In a dryer timer this piece turns clockwise at 2° a minute. Three switches' followers, which carry the mains and are 3.6 mm wide, trail on it 77, 155 and 335° anticlockwise from the top, 7.7, 12.7 and 17.7 mm from the housing's back, at low radii of 12.5, 14.9 and 17.3 mm; each is lifted 2.3 mm, over 22–180 and 220–342°, 4–198°, and 10–198 and 208–360°, and must drop at once. A sprung pawl at 270°, 19.8 mm radius and up to 22.2 mm, must bar turning back; a gear with a 13.2 mm bore is clamped on a face at 24 mm by a keyed spring, held by a retaining ring for a 10 mm groove at 29 mm; the front runs in a 9.2 mm collar from 32.1 to 34.5 mm, and a 6.35 mm shaft, 4.75 mm over its flat, enters from behind with up to 1 N m, on a barrel 8.4 mm thick at 27 mm and 8.9 mm at the back. 300,000 a year; it's lowered in at 0°, past the followers and the pawl, which pins hold aside.

Tracks, ratchet and hub in one moulding keep their angles fixed to each other. I choose PBT with 30 % glass, which holds its size in damp air, in a flame-retardant V-0 grade, as live followers rest on it.

Each lobe rises over 20° and ends in a step, undercut by 4° so that the follower falls clear of it. The crowns stand at 14.8, 17.2 and 19.6 mm, each inside what lies in front, so the piece draws from its mould and drops in past the followers. The tracks are 5 mm apart, which leaves a 3.6 mm follower 0.7 mm on each side.

In front of them a ratchet of 60 teeth, 0.7 mm deep, catches the pawl every 6°. Its front face is the clutch face for the gear. The room between tracks and hub is cored from the front. It is round, so the wall is 1.3 mm at the low radii but 3.6 mm under the lobes. These may sink a little; 0.1 mm would take 4 % of the lift.

The hub is round for the gear, then has four flats, 11 mm across, for the spring. Only the ring's groove needs slides.

The model, in FreeCAD:

```python
"""Camstack. Three tracks, the ratchet and the hub in one. They shrink toward the back, so that the piece drops in past the followers."""

from math import atan2, cos, degrees, radians, sin, sqrt, tan

import FreeCAD as App
import Part
from FreeCAD import Vector

PLATE_T = 0.91
FACE_Z = 33
RIM_Z = FACE_Z - PLATE_T
COLLAR_H = 1.5
WALL, CORE_DRAFT = 2, 0.6
PLAY = 0.2
SLIP_FIT = 0.15
END_PLAY = 0.3
SHAFT_D = 6.35
SHAFT_OVER_FLAT = 4.75
FLAT_X = SHAFT_OVER_FLAT - SHAFT_D / 2
BARREL_D = 8.4
BARREL_Z = 27
HUB_D, HUB_FLAT, HUB_OUT = 9, 3, 3
SEAT_D, SEAT_FLATS = 13, 11
CAM_Z, ROW_Z, TRACK_W = 3.9, 7.7, 5  # the rear face, the first follower's level, and the step to the next
LIFT, RISE, UNDERCUT = 2.3, 20, 4  # a lobe rises over 20 degrees and ends in an undercut step
TIMED_OFF, AUTO_OFF, COOL_DOWN = 198, 360, 18  # degrees: 88 minutes of timed drying, then the automatic cycle; each ends with 9 minutes unheated
DRUM_ON, HEAT_ON = 10, 22  # degrees from Off to the foot of each lobe: the heater closes 10 degrees after the drum
PAST = 0.5
SWITCHES = {
    "heater": (90, 2, 12.5, [(HEAT_ON, TIMED_OFF - COOL_DOWN), (TIMED_OFF + HEAT_ON, AUTO_OFF - COOL_DOWN)]),
    "motor": (180, 6, 14.9, [(4, TIMED_OFF)]),
    "drum": (0, 7, 17.3, [(DRUM_ON, TIMED_OFF), (TIMED_OFF + DRUM_ON, AUTO_OFF)]),
}
TRACK_Z = [CAM_Z] + [ROW_Z + TRACK_W * (k + 0.5) for k in range(len(SWITCHES))]
RATCHET_R, RATCHET_DEEP, RATCHET_TEETH, BACK_PLAY = 19.8, 0.7, 60, 3.8
GEAR_Z, GEAR_W, WEB_T = 23, 4, 2
WEB_Z = GEAR_Z + (GEAR_W - WEB_T) / 2
FINGERS = 4
RING_Z, RING_GROOVE, RING_D, RING_T = 29, 10, 20, 1.2  # DIN 6799 size 10
GROOVE_Z = RING_Z - PLAY
KEY_Z = WEB_Z + WEB_T + 0.5
BLADE_T = 0.38
LEAN = 0.4  # a follower's tip moves forward so much for each mm of lift
FINE = 0.002  # radius of a track's inner corners at its front; they widen toward the back
SLOPE = tan(radians(CORE_DRAFT))


def polar(r, angle):
    return Vector(r * cos(radians(angle)), r * sin(radians(angle)), 0)


def left(a, b):
    """The unit normal to the left of the way from a to b"""
    way = (b - a).normalize()
    return Vector(-way.y, way.x, 0)


def corner(point, n, m, inset):
    """A corner moved in from both its sides, whose inward normals are n and m"""
    return point + (n + m) * (inset / (1 + n.dot(m)))


def rounded(corners):
    """A face in XZ from corners (x, z) or (x, z, radius), anticlockwise."""
    points = [Vector(c[0], 0, c[1]) for c in corners]
    arcs, ends = [], []
    for k, c in enumerate(corners):
        p = points[k]
        if len(c) == 2:
            arcs.append(None)
            ends.append((p, p))
            continue
        r = c[2]
        u = (points[k - 1] - p).normalize()
        v = (points[(k + 1) % len(points)] - p).normalize()
        half = u.getAngle(v) / 2
        a, b = p + u * (r / tan(half)), p + v * (r / tan(half))
        middle = p + (u + v).normalize() * (r / sin(half) - r)
        arcs.append(Part.Arc(a, middle, b).toShape())
        ends.append((a, b))
    edges = []
    for k, arc in enumerate(arcs):
        if arc:
            edges.append(arc)
        edges.append(Part.LineSegment(ends[k][1], ends[(k + 1) % len(ends)][0]).toShape())
    return Part.Face(Part.Wire(edges))


def flatted(d, start, end, flat=None, count=1):
    """A drafted round with flats at that distance from its middle, the first on +X."""
    height = end - start
    draw = height * SLOPE
    body = Part.makeCone(d / 2, d / 2 - draw, height, Vector(0, 0, start))
    if flat:
        section = Part.makePolygon(
            [
                Vector(flat, -d, start),
                Vector(flat + d, -d, start),
                Vector(flat + d, -d, end),
                Vector(flat - draw, -d, end),
                Vector(flat, -d, start),
            ]
        )
        side = Part.Face(section).extrude(Vector(0, 2 * d, 0))
        for k in range(count):
            body = body.cut(side.rotated(Vector(0, 0, 0), Vector(0, 0, 1), 360 * k / count))
    return body


def track(name, inset):
    """A cam track: its lobes close the switch, and at the end of each the follower drops off a step."""
    turn, ahead, low, lobes = SWITCHES[name]
    tip_x = ahead + BLADE_T + LEAN * LIFT
    tip_y = sqrt(low**2 - ahead**2) + LIFT
    zero = turn + degrees(atan2(tip_y, tip_x)) - PAST
    following = [start for start, _ in lobes[1:]] + [lobes[0][0] + 360]
    high = low + LIFT

    def climb(angle):
        """The foot, middle and crest of the rise that starts at this angle"""
        points = [polar(low, angle), polar(low + LIFT / 2, angle + RISE / 2), polar(high, angle + RISE)]
        centre = Part.Arc(*points).toShape().Curve.Center
        normals = [(centre - p).normalize() for p in points]
        return (
            points[0] + normals[0] * inset,
            points[1] + normals[1] * inset,
            corner(points[2], normals[2], polar(-1, angle + RISE), inset),
        )

    def bend(point, a, b):
        """The arc from a to b round an inner corner"""
        return Part.Arc(a, point + (a + b - point * 2).normalize() * inset, b)

    outline = []
    for (start, drop), again in zip(lobes, following):
        top, foot = start + RISE, drop - UNDERCUT
        crest = climb(zero + start)[2]
        next_foot, next_middle, next_crest = climb(zero + again)
        brink, heel, toe = polar(high, zero + drop), polar(low, zero + foot), polar(low, zero + again)
        step = left(brink, heel)
        step_top = corner(brink, polar(-1, zero + drop), step, inset)
        step_foot = heel + step * inset
        low_start, low_end = polar(low - inset, zero + foot), polar(low - inset, zero + again)
        outline += [
            Part.Arc(crest, polar(high - inset, zero + (top + drop) / 2), step_top),
            Part.LineSegment(step_top, step_foot),
            bend(heel, step_foot, low_start),
            Part.Arc(low_start, polar(low - inset, zero + (foot + again) / 2), low_end),
            bend(toe, low_end, next_foot),
            Part.Arc(next_foot, next_middle, next_crest),
        ]
    return Part.Wire([curve.toShape() for curve in outline])


def ratchet():
    """The ratchet's teeth, full size at the front face"""
    depth = WEB_Z - TRACK_Z[-1]
    front = [
        polar(r, 360 * k / RATCHET_TEETH - BACK_PLAY)
        for k in range(RATCHET_TEETH)
        for r in (RATCHET_R + RATCHET_DEEP, RATCHET_R)
    ]
    back = [
        corner(b, left(a, b), left(b, c), depth * SLOPE)
        for a, b, c in zip(front[-1:] + front[:-1], front, front[1:] + front[:1])
    ]
    wires = [
        Part.makePolygon([p + Vector(0, 0, z) for p in points + points[:1]])
        for points, z in ((front, WEB_Z), (back, TRACK_Z[-1]))
    ]
    return Part.makeLoft(wires, True, True)


def camstack_hollow():
    """The ring-shaped room between the hub and the tracks"""
    radii = [low - 1.3 for _, _, low, _ in SWITCHES.values()] + [RATCHET_R - 1.3]
    levels = [z + WALL for z in TRACK_Z] + [WEB_Z]
    steps = [(r + side, levels[k + up]) for k, r in enumerate(radii) for side, up in ((-0.1, 0), (0, 1))]
    section = rounded([(SEAT_D / 2 + 0.25, levels[0], 0.8), *[(*step, 0.7) for step in steps[:-1]], steps[-1], (SEAT_D / 2, WEB_Z)])
    return section.revolve(Vector(0, 0, 0), Vector(0, 0, 1), 360)


# Tracks, and the ratchet, on whose face the cam gear bears
cam = ratchet()
for name, start, end in zip(SWITCHES, TRACK_Z, TRACK_Z[1:]):
    front = track(name, FINE).translated(Vector(0, 0, end))
    back = track(name, (end - start) * SLOPE).translated(Vector(0, 0, start))
    cam = cam.fuse(Part.makeLoft([front, back], True, True))
cam = cam.cut(camstack_hollow())

# The hub: a round seat for the gear, four flats for the spring and a shoulder behind the collar, then the journal
seat = flatted(SEAT_D, WEB_Z, KEY_Z)
key = flatted(SEAT_D - 0.1, KEY_Z, RIM_Z - END_PLAY, SEAT_FLATS / 2, FINGERS)
shoulder = flatted(HUB_D, RIM_Z - END_PLAY, FACE_Z + COLLAR_H)
journal = flatted(HUB_D, FACE_Z + COLLAR_H, FACE_Z + HUB_OUT, HUB_FLAT)
end_face = max(journal.Faces, key=lambda face: face.CenterOfMass.z)
journal = journal.makeChamfer(0.3, end_face.Edges)
for part in (seat, key, shoulder, journal):
    cam = cam.fuse(part)

# The ring's groove
groove = Part.makeCylinder(RING_D / 2, RING_T + PLAY, Vector(0, 0, GROOVE_Z))
cam = cam.cut(groove.cut(Part.makeCylinder(RING_GROOVE / 2, RING_T + PLAY, Vector(0, 0, GROOVE_Z))))

# The bore for the shaft and its barrel, wider toward the back
bore_depth = FACE_Z + HUB_OUT - BARREL_Z
spread = bore_depth * SLOPE
bore_d, bore_flat = SHAFT_D + SLIP_FIT, FLAT_X + SLIP_FIT / 2
cam = cam.cut(flatted(bore_d + 2 * spread, BARREL_Z, BARREL_Z + bore_depth, bore_flat + spread))
barrel_r = (BARREL_D + SLIP_FIT) / 2
cam = cam.cut(Part.makeCone(barrel_r + BARREL_Z * SLOPE, barrel_r, BARREL_Z))

result = cam.removeSplitter()
Part.show(result)
```
